On the rear end of a servo motor's stator core, this part keeps twelve coils off the steel, the rotor and the housing, and carries the ring board that joins them. From the middle of the core's rear face, the core has a 26 mm bore, teeth 3.4 mm wide every 30° from 0°, and 1.4 mm holes at radius 23.6, at 60°, 180° and 300°; slot liners stand 3 mm proud, the coils fill radius 15 to 22 and rise to 5.6 mm, and the 1.6 mm board lies at 9.2 mm with 1.6 mm holes at radius 23.2 on the same three angles. The housing bore is 50 mm, the rotor 25 mm across, the winding reaches 140 °C and is soldered and then potted in place, and 5,000 are needed a year.

Soldering close by and 140 °C in service point to PPS with 40% glass, injection-moulded with 1 degree of draft. Straight, the plate's outer edge, bore and slots and the 1.4 mm pins would drag in the mould, so they have that draft too, like the rim, guards, posts and pegs. The plate tapers from its coil side toward the core, which takes 0.05 mm off each edge over its 3 mm and leaves the slots widest at the core, and the pins taper toward their tips.

A 3 mm plate follows the core's teeth and slots, so the liners pass through it and the end turns stay 3 mm off the steel. Its bore is 26.4 mm, just behind the core's own. On each tooth a guard stands between 13.4 and 15 mm from the axis and rises 2.6 mm, to the coil's height, so no turn can slip toward the rotor.

Outside the coils a rim 1.5 mm thick and 48.6 mm across keeps them off the housing. It overhangs the outer edge of the slots and so stops the liners from sliding out. The rim runs up to 9.2 mm, where it carries the board.

Three 1.2 mm pegs locate the part in the core. Three posts continue as 1.4 mm pins through the board and are heat-staked to 2.2 mm heads.

CAD program (build123d, mm):

```python
"""Rear insulator."""

import functools
import math
from build123d import *

TEETH = 12
HALF_PITCH = 180 / TEETH
STATOR_BORE, TOOTH_W, TIP_U, YOKE_U, SLOT_MOUTH, SLOT_R, TIP_R = 26, 3.4, 14, 22.3, 2, 0.4, 0.3
PEGS = 3
PEG_TURN = 60
PEG_U = 23.6
STACK_PEG_D = 1.2
STACK_PEG_L = 2.5
PLATE_T, INSULATOR_D, INSULATOR_BORE, RIM_T, MOULD_DRAFT = 3, 48.6, 26.4, 1.5, 1  # plate and liner keep the end turns 3 mm off the iron
COIL_U = (15, 22)
END_TURN = 2.6
GUARD_FROM = 13.4
BOARD_SEAT = 9.2
POST_U = 23.2
POST_D = 2
STAKE_D = 1.4
STAKE_HEAD = (2.2, 0.6)
BOARD_T = 1.6


def polar(r, angle):
    return r * math.cos(math.radians(angle)), r * math.sin(math.radians(angle))


def swung(x, y, angle):
    c, s = polar(1, angle)
    return x * c - y * s, x * s + y * c


def slope(angle):
    return math.tan(math.radians(angle))


def outline(points, plane=Plane.XY):
    """A closed outline; a third number rounds that corner."""
    with BuildSketch() as s:
        with BuildLine():
            Polyline(*[p[:2] for p in points], close=True)
        make_face()
        for p in points:
            if len(p) > 2:
                fillet(s.vertices().sort_by_distance(p[:2])[0], p[2])
    face = s.sketch.face()
    return plane * (face if face.normal_at().Z > 0 else -face)


def section(points):
    """The half section (r, z) of a round piece."""
    return outline(points, Plane.XZ)


def beside_tooth(u, v):
    """A point beside a tooth, seen from the slot's centre line."""
    return swung(u, v, -HALF_PITCH)


def both_sides(half, apex):
    return [*half, apex, *[(p[0], -p[1], *p[2:]) for p in half[::-1]]]


def slot_points(start=STATOR_BORE / 2 - 1, inset=0):
    """One slot about +X, from start in its mouth; inset from the iron."""
    c, s = polar(1, HALF_PITCH)
    mouth, tip, flank, yoke, r = SLOT_MOUTH / 2 - inset, TIP_U + inset, TOOTH_W / 2 + inset, YOKE_U - inset, SLOT_R - inset
    half = [(start, -mouth), ((tip - mouth * s) / c, -mouth, TIP_R + inset), (*beside_tooth(tip, flank), r), (*beside_tooth(yoke, flank), r)]
    return both_sides(half, (yoke / c, 0, r))


@functools.cache
def toothed_plate():
    """It has its draft toward the core (z = 0): the outer edge draws in, bore and slots open out."""
    r, bore, lean = INSULATOR_D / 2, INSULATOR_BORE / 2, PLATE_T * slope(MOULD_DRAFT)
    with BuildPart(mode=Mode.PRIVATE) as slot:
        loft([outline(slot_points(inset=-lean)), outline(slot_points(), Plane.XY.offset(PLATE_T))], ruled=True)
    with BuildPart(mode=Mode.PRIVATE) as p:
        revolve(section([(bore + lean, 0), (r - lean, 0), (r, PLATE_T), (bore, PLATE_T)]), Axis.Z)
        with PolarLocations(0, TEETH, HALF_PITCH):
            add(slot.part, mode=Mode.SUBTRACT)
    return p.part


@functools.cache
def insulator(rim_h):
    """A plate on the core's end (z = 0). Guards and rim keep the end turns off rotor and housing; the rim overhangs the liners and stops them."""
    r, lean = INSULATOR_D / 2, (rim_h - PLATE_T) * slope(MOULD_DRAFT)
    with BuildPart(mode=Mode.PRIVATE) as p:
        add(toothed_plate())
        revolve(section([(r - RIM_T, PLATE_T), (r, PLATE_T), (r - lean, rim_h), (r - RIM_T + lean, rim_h)]), Axis.Z)
        with BuildSketch(Plane.XY.offset(PLATE_T)):
            with PolarLocations((GUARD_FROM + COIL_U[0]) / 2, TEETH):
                Rectangle(COIL_U[0] - GUARD_FROM, TOOTH_W)
        extrude(amount=END_TURN, taper=MOULD_DRAFT)
        with BuildSketch():
            with PolarLocations(PEG_U, PEGS, PEG_TURN):
                Circle(STACK_PEG_D / 2)
        extrude(amount=-STACK_PEG_L, taper=MOULD_DRAFT)
    return p.part


@functools.cache
def posted_insulator():
    with BuildPart(mode=Mode.PRIVATE) as p:
        add(insulator(BOARD_SEAT))
        with BuildSketch(Plane.XY.offset(PLATE_T)):
            with PolarLocations(POST_U, PEGS, PEG_TURN):
                Circle(POST_D / 2)
        extrude(amount=BOARD_SEAT - PLATE_T, taper=MOULD_DRAFT)
    return p.part


@functools.cache
def make_rear_insulator():
    """Carries the connection board on three pegs, drawn as heat-staked."""
    with BuildPart() as p:
        add(posted_insulator())
        for d, z, h, draft in ((STAKE_D, BOARD_SEAT, BOARD_T, MOULD_DRAFT), (STAKE_HEAD[0], BOARD_SEAT + BOARD_T, STAKE_HEAD[1], 0)):
            with BuildSketch(Plane.XY.offset(z)):
                with PolarLocations(POST_U, PEGS, PEG_TURN):
                    Circle(d / 2)
            extrude(amount=h, taper=draft)
    return p.part


result = make_rear_insulator()
```
